Four voice coils shake a parts tray. Their moving halves, four rubber mounts and the four posts under the tray all meet at this part.

From its centre (x across, y along):

- Below: coils 26 mm across at (±42, ±88), M4. They run in gaps of 0.8 mm and must be centred in them.
- Below: rubber mounts 15 mm across at (±70, ±96), M4.
- Above: tray posts at (±70, ±109), M3.
- Fixed posts pass through at (±43, ±60), 6.4 mm across, with wiring between them.
- A 5 mm hex key must pass at (±66, ±55).
- A fixed board lies 9.6 mm above the tops of coils and mounts; this part moves ±1.5 mm.
- Room: ±82 in x, 113 in y.
- Forces at full stroke: 38 N per mount, 8 N per coil, near 66 Hz.
- 300 a year.

Every gram here has to be shaken 66 times a second, so I want a light flat ring: 3 mm 6061 plate, 160 x 224 mm, with a 110 x 150 mm window. The window passes the fixed posts and wiring, and its ends lie at y ±75, just where the coils' seats begin.

Load goes from each mount to the post 13 mm away: 38 x 13 = 494 N mm. Even if only the outer 25 mm of the plate carries it, 20.5 mm is left beside the mount's hole and the stress is 494 / 30.8 = 16 MPa, far below what aluminium bears in endless reversal.

The coil holes are countersunk from above. The cones centre the coils in their gaps, and the heads sit flush under the board. The mounts have plain 4.5 mm holes, so they don't fight the coils for position. Four 6.4 mm holes let the key through. The outline comes off the laser; a jig places the holes.

CAD program (CadQuery, mm):

```python
"""Shaker cradle."""

import cadquery as cq

CLEAR = {2.5: 2.9, 3: 3.4, 4: 4.5, 5: 5.5, 6: 6.6}
SUNK_HEAD = 2.24  # ISO 10642 head, in thread diameters
FEEDER_L = 270
BUFFER_SPOTS = [(x, y) for x in (-66, 66) for y in (-75, 35)]
TRAY_L = 230
TRAY_SHIFT = (TRAY_L - FEEDER_L) / 2
CRADLE, CRADLE_T, CRADLE_WINDOW = (160, 224), 3, (110, 150)  # lies under the lamp board, and carries the frame on four posts
SHAKER_POSTS = [(x, y) for x in (-70, 70) for y in (-109, 109)]
MOUNT_SPOTS = [(x, y) for x in (-70, 70) for y in (-96, 96)]  # the cradle floats on four rubber mounts of 25 N/mm
COIL_SPOTS = [(x, y) for x in (-42, 42) for y in (-88, 88)]
KEY_WAY = 6.4  # lamp board and cradle let a key through to the buffers' screws

KEY_WAYS = [(x, y - TRAY_SHIFT) for x, y in BUFFER_SPOTS]


def make_shaker_cradle():
    window = cq.Workplane("XY").rect(*CRADLE_WINDOW).extrude(CRADLE_T).edges("|Z").fillet(5)
    return (
        cq.Workplane("XY")
        .rect(*CRADLE)
        .extrude(CRADLE_T)
        .edges("|Z")
        .fillet(4)
        .cut(window)
        .faces(">Z")
        .workplane(origin=(0, 0, CRADLE_T))
        .pushPoints(COIL_SPOTS)
        .cskHole(CLEAR[4], SUNK_HEAD * 4, 90)
        .pushPoints(MOUNT_SPOTS)
        .hole(CLEAR[4])
        .pushPoints(SHAKER_POSTS)
        .hole(CLEAR[3])
        .pushPoints(KEY_WAYS)
        .hole(KEY_WAY)
    )


result = make_shaker_cradle()
```
